This shaft, one of 200,000 a year, turns a door closer's arm movement into piston travel: a rack of module 1.25 and 20 degrees, its reference line 8.5 mm from the shaft's axis, must move 35 mm in 246 to 250 degrees of turn. Measured from the middle to both sides, it runs between thrust washers of 12.1 mm bore with inner faces at 10.15 mm, in needle bearings of 12 mm bore from 11.3 to 21.3 mm, and through 12 x 2 mm O-rings at 22.6 mm that are pushed on over its end. An arm with a 9.5 mm square hole and a 9 mm thick hub must slip by hand onto either end and seat at 26.5 mm, clamped by an M6 x 10 screw, and can load the shaft with 42 N m and a sideways push of 1,260 N, 50 mm from the middle.

Thirty-five millimetres in 247 degrees asks for a pitch radius of 8.125 mm: 13 teeth of module 1.25. So few teeth would be undercut, which a profile shift above 0.24 avoids; I use 0.3. The teeth are 20 mm wide and leave 0.3 mm of end play between the washers.

The shaft is 16MnCr5, turned, hobbed, milled square, case-hardened and ground. Its 11.99 mm journals lie below the teeth's 13.9 mm root circle, so the hob runs out clear of them.

Each end has a square of 9.46 mm, 0.04 under the arm's hole. It ends 34 mm out, 1.5 mm short of the hub's face, so the screw clamps the hub and not the shaft. The square is cut from the 11.99 mm round, so its corners are rounded. Its root sees under 300 MPa in twist and, when the push lies along a diagonal, 1,260 × 23.5 / 94 = 315 in bending, to be tested. Behind the square, a ledge seats the arm, and a 30-degree ramp leads the O-ring onto the journal. The threads stay soft.

The part in FreeCAD (millimetres):

```python
"""Pinion."""

from math import acos, cos, pi, radians, sin, tan
import FreeCAD as App
import Part
from FreeCAD import Vector

LEAD_ANGLE = 30
MODULE, TEETH, SHIFT, PRESSURE, BACKLASH, GEAR_W = 1.25, 13, 0.3, 20, 0.08, 20
PITCH_R = MODULE * TEETH / 2
RACK_PITCH = MODULE * pi
TIP_R, ROOT_R = PITCH_R + (1 + SHIFT) * MODULE, PITCH_R - (1.25 - SHIFT) * MODULE
SHAFT_END, SQUARE, SQUARE_Y, SQUARE_PLAY, SHAFT_CHAMFER = 34, 9.5, 26.5, 0.04, 0.6  # the arm slips onto either square by hand
LEDGE = 5.4  # the arm seats on a ledge this far from the axis; beyond it a ramp leads the shaft seal up onto the journal
SCREW_D = 6
SCREW_TAPPED = 10.2
SCREW_DRILLED = 13.5
SCREW_SINK_D = 7
JOURNAL_D = 11.99

ORIGIN, AXIS = Vector(0, 0, 0), Vector(0, 0, 1)

base = PITCH_R * cos(radians(PRESSURE))


def polar(r, angle):
    return Vector(r * cos(angle), r * sin(angle), 0)


def flank(r, side, tooth):
    involute = lambda a: tan(a) - a
    half = (RACK_PITCH / 2 + 2 * SHIFT * MODULE * tan(radians(PRESSURE)) - BACKLASH) / (2 * PITCH_R)
    angle = half + involute(radians(PRESSURE)) - involute(acos(min(base / r, 1)))
    return polar(r, 2 * pi * tooth / TEETH + side * angle)


def spline(points):
    curve = Part.BSplineCurve()
    curve.interpolate(points)
    return curve


def profile(points, y=0):
    """Face in the XZ plane, moved to y."""
    corners = [Vector(x, y, z) for x, z in points]
    return Part.Face(Part.makePolygon(corners + corners[:1]))


radii = [base + (TIP_R - base) * k / 5 for k in range(6)]
outline = []
for tooth in range(TEETH):
    rising = [flank(r, -1, tooth) for r in radii]
    falling = [flank(r, 1, tooth) for r in reversed(radii)]
    outline += [
        Part.LineSegment(flank(ROOT_R, -1, tooth), rising[0]),
        spline(rising),
        Part.Arc(rising[-1], polar(TIP_R, 2 * pi * tooth / TEETH), falling[0]),
        spline(falling),
        Part.LineSegment(falling[-1], flank(ROOT_R, 1, tooth)),
        Part.Arc(flank(ROOT_R, 1, tooth), polar(ROOT_R, 2 * pi * (tooth + 0.5) / TEETH), flank(ROOT_R, -1, tooth + 1)),
    ]
gear = Part.Face(Part.Wire([curve.toShape() for curve in outline])).extrude(Vector(0, 0, GEAR_W / 2))

# half the shaft, mirrored below
pinion = Part.makeCylinder(JOURNAL_D / 2, SHAFT_END)
pinion = pinion.makeChamfer(SHAFT_CHAMFER, [e for e in pinion.Edges if e.BoundBox.ZMin > SHAFT_END - 0.1])

side, beyond = (SQUARE - SQUARE_PLAY) / 2, JOURNAL_D / 2 + 0.1
flat = profile([
    (side - SHAFT_CHAMFER, SHAFT_END),
    (side, SHAFT_END - SHAFT_CHAMFER),
    (side, SQUARE_Y),
    (LEDGE, SQUARE_Y),
    (beyond, SQUARE_Y - (beyond - LEDGE) / tan(radians(LEAD_ANGLE))),
    (beyond, SHAFT_END),
], -beyond).extrude(Vector(0, 2 * beyond, 0))
for quarter in range(4):
    pinion = pinion.cut(flat.rotated(ORIGIN, AXIS, 90 * quarter))

core, tapped = SCREW_D / 2 - 0.5, SHAFT_END - SCREW_TAPPED  # the arm screw's thread
screw = profile([
    (0, SHAFT_END),
    (SCREW_SINK_D / 2, SHAFT_END),
    (SCREW_D / 2, SHAFT_END - 0.5),
    (SCREW_D / 2, tapped),
    (core, tapped),
    (core, SHAFT_END - SCREW_DRILLED),
    (0, SHAFT_END - SCREW_DRILLED - 0.6 * core),
]).revolve(ORIGIN, AXIS, 360)
pinion = pinion.cut(screw).fuse(gear)
pinion = pinion.fuse(pinion.mirror(ORIGIN, AXIS)).removeSplitter()

result = pinion
Part.show(result)
```
